When the release button of a drive tray is pressed, the lever across its front should swing out by itself, so that a finger can get behind it. We need the torsion spring for that.

It sits round a 3 mm upright pin, in a round pocket in the lever's hub, 5.4 across and 3.15 deep. One leg lies in a groove in the hub's top and pushes the lever. The other bears on a fixed rib, 8 mm from the pin's axis, and stays still while the lever turns 50 degrees. The lever weighs only a few grams and turns in a horizontal plane, so 10 N mm is enough when shut. At full swing the spring must still press, to hold the lever on its stop. Indoor air, 200,000 a year.

The pocket's depth limits the wire. With 0.5 wire in 301 spring stainless, 4.4 turns at a pitch of 0.58 stand 3.05 high and just fit the 3.15. The mean diameter of 4.2 gives a 3.7 bore, free on the pin, and 4.7 outside.

With the legs counted as 0.4 of a turn, the rate is 187,000 × 0.5⁴ / (3667 × 4.2 × 4.8) = 0.16 N mm per degree. Wound 75 degrees when shut, the spring gives 12 N mm; after the 50 degree swing 25 degrees are left, or 4 N mm, so the lever stays on its stop. Shut, the wire sees 32 × 12 / (π × 0.5³) = 980 MPa, which is acceptable for hard spring wire.

The legs are straight, 8.5 to the fixed rib and 8 to the lever. They leave the coil at opposite ends, so the lower one stays still beneath the one that turns with the lever.

The program draws the spring in place with the lever shut, wound to 1582 degrees. It must be made 75 degrees slacker: 1507 degrees, or 4.2 turns, at a mean diameter of 4.4. That is 4.9 outside and still enters the pocket. A spring made as drawn would not push the shut lever at all.

CAD program (CadQuery, mm):

```python
"""Lever spring, drawn as wound in place with the lever shut; free, it has 75 degrees less."""

from math import cos, radians, sin
import cadquery as cq

LEVER_SPRING = (0.5, 2.1, 1582, 0.58, 8.5, 8)


def polar(centre, radius, angle):
    return centre[0] + radius * cos(radians(angle)), centre[1] + radius * sin(radians(angle))


def spring_tips(wire, radius, wound, pitch, first, last):
    return cq.Vector(radius, -first, 0), cq.Vector(*polar(polar((0, 0), radius, wound), last, wound + 90), pitch * wound / 360)


def torsion_spring(wire, radius, wound, pitch, first, last):
    """A right-hand coil up z from the x axis, with a straight leg at each end."""
    start, end = spring_tips(wire, radius, wound, pitch, first, last)
    coil = cq.Wire.makeHelix(pitch, pitch * wound / 360, radius).Edges()[0]
    path = cq.Wire.assembleEdges([
        cq.Edge.makeLine(start, coil.startPoint()),
        coil,
        cq.Edge.makeLine(coil.endPoint(), end),
    ])
    return (
        cq.Workplane("ZX", origin=start.toTuple())
        .circle(wire / 2)
        .sweep(path, transition="transformed")
    )


result = torsion_spring(*LEVER_SPRING)
```
